On a cart's control box, this face frames a door 537 mm wide and 206 mm high that carries hand controls. The box behind it is 600 mm long and 238 mm high, and is welded to its rear. From the box's lower corner at the hinge end, the door starts 30 mm along and 12 mm up, and must lie flush in the face.

The door weighs about 3 kg and hangs on two surface hinges, 53 and 177 mm up, each with three M3 screws: two 9.9 mm from the hinge's pin, 17 mm above and below its middle, and one 12.9 mm from the pin at the middle. The pin lies over the middle of the door's gap. At the other end a latch pulls on a catch with two M4 screws, 588.5 mm along, at 27 and 45 mm up. Neither side leaves room for loose nuts. 60 a year.

The face is one S235 sheet of 2.28 mm, laser-cut to 600 × 238 mm, with the door's opening taken out of it. Cutting the frame whole keeps the opening true, which four welded strips would not.

The opening leaves 1.5 mm all round the door. That passes a painted door and still looks closed. Its corners have a radius of 3 mm.

The rim is 28.5 mm wide at the hinges and 31.5 mm at the latch, enough for the screws and their nuts. Below and above the door it is only 10.5 and 18.5 mm, where no screws sit.

A sheet of 2.28 mm holds 4.6 turns of M3 thread, about as many as a plain nut, but only 3.3 of M4. In soft S235 either wears when its screws are taken out and put back, so the face takes self-clinching nuts of hardened steel: six holes of 4.2 mm for M3 and two of 5.4 mm for M4. These are drilled, because the nuts need a clean, round hole to grip.

The part in OpenSCAD (millimetres):

```openscad
// Box front. The box's lower corner at the hinge end lies at x = -335, y = 62; x runs along the face and y up. The outer face is z = 0.

$fn = 96;
eps = 0.01;

BOX_T = 2.28;
BOX_Y = [-335, 265];
BOX_Z = [62, 300];
DOOR_Y = [-305, 232];
DOOR_Z = [74, 280];
DOOR_GAP = 1.5;
LATCH_AT = [213, 98];
HINGE_Z = [115, 239];
LATCH_REACH = 29.5;
CATCH_SCREWS = [[11, -9], [11, 9]];
HINGE_SCREWS = [[9.9, -17], [12.9, 0], [9.9, 17]];

CLINCH_3 = 4.2;  // hole for an M3 clinch nut
CLINCH_4 = 5.4;  // hole for an M4 clinch nut
HINGE_Y = DOOR_Y[0] - DOOR_GAP / 2;
CATCH_Y = LATCH_AT[0] + LATCH_REACH;
FRONT_HINGE_HOLES = [for (z = HINGE_Z, s = HINGE_SCREWS) [HINGE_Y - s[0], z + s[1]]];
CATCH_HOLES = [for (s = CATCH_SCREWS) [CATCH_Y + s[0], LATCH_AT[1] + s[1]]];

// A rectangle between two pairs of coordinates.
module span(a, b, r) {
    translate([a[0], b[0]])
        offset(r = r)
            offset(delta = -r)
                square([a[1] - a[0], b[1] - b[0]]);
}

module circles(d, spots) {
    for (p = spots)
        translate(p)
            circle(d = d);
}

module round_door(margin, r) {
    span(DOOR_Y + [-margin, margin], DOOR_Z + [-margin, margin], r);
}

module front() {
    linear_extrude(height = BOX_T)
        difference() {
            span(BOX_Y, BOX_Z, 2);
            round_door(DOOR_GAP, 3);
            circles(CLINCH_3, FRONT_HINGE_HOLES);
            circles(CLINCH_4, CATCH_HOLES);
        }
}

front();
```
